A cover is needed for the right side of a rover's nose, between the frame wall and the overhanging edge of the deck; it carries no load but must stand knocks and weather. With x aft of mid-wheelbase, y out from the centre plane and z above ground, the wall's face is at y 130 with M4 threads at (x,z) (−450,251) and (−337,251), and its lower edge runs from (−445,219) to (−419,241) and on aft at z 241; the frame's front face is at x −462, with a bumper pad on it that reaches up to z 221 and out to y 135. The deck's edge falls from z 344 at x −477 to z 321 at x −268, the nose panel's back is at x −481.8, the next flank panel overlaps outside at y 146 or more, aft of a front edge that runs from (x,z) (−320,319) through (−299,286) to (−214,240), and the steered tyre needs everything kept inside y 150; 200 a year.

A cover that only has to resist knocks can be thin. I use 1.2 mm S355, laser cut, bent once and powder coated, which needs no tool of its own.

The lower flat lies on the wall and takes the two M4 screws in 4.5 mm holes. Its bottom edge follows the wall's own outline, so nothing hangs into the steering space. At x −460 it steps up to z 242, clear of the bumper pad, and the front 18 mm of the cover stands free ahead of the frame.

At z 262 the sheet bends outward by about 10 degrees. It reaches y 145 at the front top corner, which brings it under the deck's overhang and still 5 mm inside the tyre's limit. The top edge slopes from z 342 down to 324, as the deck's edge does.

The front edge stops at x −480, 1.8 mm behind the nose panel, so that panel comes off alone. The rear edge runs to x −292, and from z 282 to 319 it lies under the next panel, which hides the joint there. Below z 282 that panel's edge slants away aft, and the cover's rear edge stays in sight against the wall. The upper flat also has four short slots and a notch in its front edge.

The part in OpenSCAD (millimetres):

```openscad
// Cheek right.

$fn = 96;

CLEAR_4 = 4.5;
SKIN_T = 1.2;
WALL_Y = 130;
NOSE_X = -460;
CHEEK_SCREWS = [[-450, 251], [-337, 251]];
PANEL_X = -483;

front = PANEL_X + 3;
rear = -292;
knee = 262;
tab_y = WALL_Y + SKIN_T;

lean = atan((145 - tab_y) / (342 - knee));  // of the face, from upright
bend_r = SKIN_T;                            // inner radius of the bend
setback = bend_r * tan(lean / 2);           // from the knee to where the bend starts
eps = 0.01;

// Points given by x and z, as x and the distance up the leaning face from the knee.
function on_face(points) = [for (p = points) [p.x, (p.y - knee) / cos(lean)]];

function arc(r, steps = 8) = [for (i = [0 : steps]) r * [-cos(lean * i / steps), sin(lean * i / steps)]];

function reversed(points) = [for (i = [len(points) - 1 : -1 : 0]) points[i]];

// One side of the bend, running on a little into both flats.
function bend_side(r) = concat(
    [[-r, -eps]],
    arc(r),
    [r * [-cos(lean), sin(lean)] + eps * [sin(lean), cos(lean)]]
);

// Round-ended slot, 12 between the centres of its ends.
module slot(width) {
    hull()
        for (x = [-6, 6])
            translate([x, 0]) circle(d = width);
}

module face() {
    translate([0, tab_y, knee])
        rotate([90 - lean, 0, 0])
            linear_extrude(SKIN_T)
                difference() {
                    polygon(concat(
                        [[front, setback], [rear, setback]],
                        on_face([[rear, 324], [front, 342], [front, 322], [front + 14, 304], [front, 284]])
                    ));
                    for (p = on_face([[-421, 323], [-458, 323], [-443, 306], [-458, 289]]))
                        translate(p) slot(4);
                }
}

module wall_tab() {
    translate([0, tab_y, 0])
        rotate([90, 0, 0])
            linear_extrude(SKIN_T)
                difference() {
                    polygon([
                        [front, knee - setback], [rear - setback / 2, knee - setback],
                        [rear - 10, 242], [-419, 242], [-444, 220],
                        [NOSE_X, 220], [NOSE_X, 242], [front, 253]
                    ]);
                    for (p = CHEEK_SCREWS)
                        translate(p) circle(d = CLEAR_4);
                }
}

module bend() {
    translate([front, tab_y + bend_r, knee - setback])
        rotate([90, 0, 90])
            linear_extrude(rear - setback / 2 - front)
                polygon(concat(bend_side(bend_r), reversed(bend_side(bend_r + SKIN_T))));
}

union() {
    face();
    wall_tab();
    bend();
}
```
